Caps get lost in fields. Please design something that keeps the filler cap on our drone's spray tank; 1000 a year, for pennies.

Datum: the centre of the cap's top, when shut. A valve stands there with a shoulder 14 mm across, and its 24 mm head leaves a gap of 2.3 mm above the cap. The cap must turn freely under your part for several turns and rise 16 mm as it unscrews. Its edge is at most 61.5 mm from the axis.

The other end is fixed to the neck: an upright face 14 mm wide, 68 mm in front of the axis, with a 2.9 mm tapping screw 29 mm below the datum.

It shouldn't hang in the way of pouring or stick out as a loop that catches. Sun, chemicals and gloved hands.

A rubber strap is enough, if it is moulded with a fold. EPDM bends for years in sun and watery spray without cracking. Oils and the solvents in some concentrates swell it, so splashes of those must be wiped off. The strap is 2 mm thick, so it slips into the 2.3 mm gap under the valve's head and stays free to turn.

The eye is 14.5 mm in bore on the 14 mm shoulder, and 28 mm outside, so the 24 mm head can't pull through. The strap is 13 mm wide to suit the neck's 14 mm face, where a 3.2 mm hole takes the screw.

Length is what matters. With the cap raised by 16 mm, the way round its edge is at most 68 + 29 + 16 = 113 mm. The strap measures about 117 mm from eye to screw, so it never pulls on the cap while it unscrews.

The spare length would stick out anywhere, so the strap is moulded with one small fold. This turns down and back with an inner radius of 2 mm, close in front of the cap.

A wider bow would be a loop that catches. With an inner radius of 9.5 mm it would stand 27 mm out beyond the cap's edge and be open 19 mm high, enough for a gloved finger or a twig. A strap cut flat from sheet wouldn't even stay in it, but would spring out into a wider arch.

The fold is open by only 4 mm and stands out 20 mm. Below it, the strap hangs 68 - 61.5 = 6.5 mm in front of the cap's edge. Both gaps are too narrow for a gloved finger, though a thin twig could still get in. Moulding the strap in this shape costs more than cutting it.

Even a simple mould costs roughly £1000. Over 1000 straps that is £1 on each in the first year, which is no longer pennies, so the price must be settled with the buyer before the mould is ordered.

CAD program (FreeCAD, mm):

```python
"""Tether. A rubber strap from under the vent's head to the lug of the neck; the cap turns in its eye, and its moulded fold has 20 of slack for the cap's lift of 16."""

import math
import FreeCAD as App
import Part
from FreeCAD import Vector

TAPPER_CLEAR = 3.2
NECK_H = 27
LUG_Y = 68
LUG_SCREW_Z = 4.5
CAP_DEPTH = 17.5
CAP_H = 20.5
CAP_SEAL, CAP_SQUEEZE = (105, 115.6, 3), 0.9  # closed-cell EPDM foam: 70 N, about 2 N m at the cap
CAP_RELIEF = 1.5
TETHER_W, TETHER_T, TETHER_R, TETHER_EYE, TETHER_TAIL = 13, 2, 2, (14.5, 28), 4  # the fold is open by twice TETHER_R, too little for a finger
TETHER_KNEE, TETHER_BACK = 3, 4

CAP_Z = NECK_H + CAP_SEAL[2] - CAP_SQUEEZE - CAP_DEPTH
TETHER_Z = CAP_Z + CAP_H + CAP_RELIEF
TETHER_RUN = LUG_Y + TETHER_T + TETHER_KNEE + TETHER_BACK
TETHER_LEG = TETHER_Z - LUG_SCREW_Z - 2 * TETHER_R - TETHER_T - TETHER_KNEE


def spot(y, z):
    """A point on the strap's side."""
    return Vector(-TETHER_W / 2, y, z)


def line(a, b):
    return Part.LineSegment(spot(*a), spot(*b)).toShape()


def bend(y, z, r, start, end):
    """An arc about (y, z), with its angles in degrees from +y towards +z."""
    angles = [math.radians(a) for a in (start, (start + end) / 2, end)]
    return Part.Arc(*[spot(y + r * math.cos(a), z + r * math.sin(a)) for a in angles]).toShape()


# The eye, flat where the strap meets it
eye_r = TETHER_EYE[1] / 2
root_y = -math.sqrt(eye_r ** 2 - (TETHER_W / 2) ** 2)
left, right = Vector(-TETHER_W / 2, root_y, 0), Vector(TETHER_W / 2, root_y, 0)
rim = Part.Wire([
    Part.Arc(right, Vector(0, eye_r, 0), left).toShape(),
    Part.LineSegment(left, right).toShape(),
])
eye = Part.Face(rim).extrude(Vector(0, 0, TETHER_T))
eye = eye.cut(Part.makeCylinder(TETHER_EYE[0] / 2, TETHER_T))

# The run, the fold, the knee and the leg, drawn from the side
fold_y, fold_z = -TETHER_RUN, -TETHER_R
knee_y, knee_z = TETHER_BACK - TETHER_RUN, -2 * TETHER_R - TETHER_T - TETHER_KNEE
back_top, back_bottom = -2 * TETHER_R, -2 * TETHER_R - TETHER_T
leg_end = knee_z - TETHER_LEG - TETHER_TAIL
side = Part.Wire([
    line((root_y, TETHER_T), (fold_y, TETHER_T)),
    bend(fold_y, fold_z, TETHER_R + TETHER_T, 90, 270),
    line((fold_y, back_bottom), (knee_y, back_bottom)),
    bend(knee_y, knee_z, TETHER_KNEE, 90, 0),
    line((-LUG_Y - TETHER_T, knee_z), (-LUG_Y - TETHER_T, leg_end)),
    line((-LUG_Y - TETHER_T, leg_end), (-LUG_Y, leg_end)),
    line((-LUG_Y, leg_end), (-LUG_Y, knee_z)),
    bend(knee_y, knee_z, TETHER_KNEE + TETHER_T, 0, 90),
    line((knee_y, back_top), (fold_y, back_top)),
    bend(fold_y, fold_z, TETHER_R, 270, 90),
    line((fold_y, 0), (root_y, 0)),
    line((root_y, 0), (root_y, TETHER_T)),
])
strap = Part.Face(side).extrude(Vector(TETHER_W, 0, 0))
strap = strap.fuse(eye).removeSplitter()

screw_hole = Part.makeCylinder(TAPPER_CLEAR / 2, TETHER_T, Vector(0, -LUG_Y, LUG_SCREW_Z - TETHER_Z), Vector(0, -1, 0))
strap = strap.cut(screw_hole)

result = strap
Part.show(result)
```
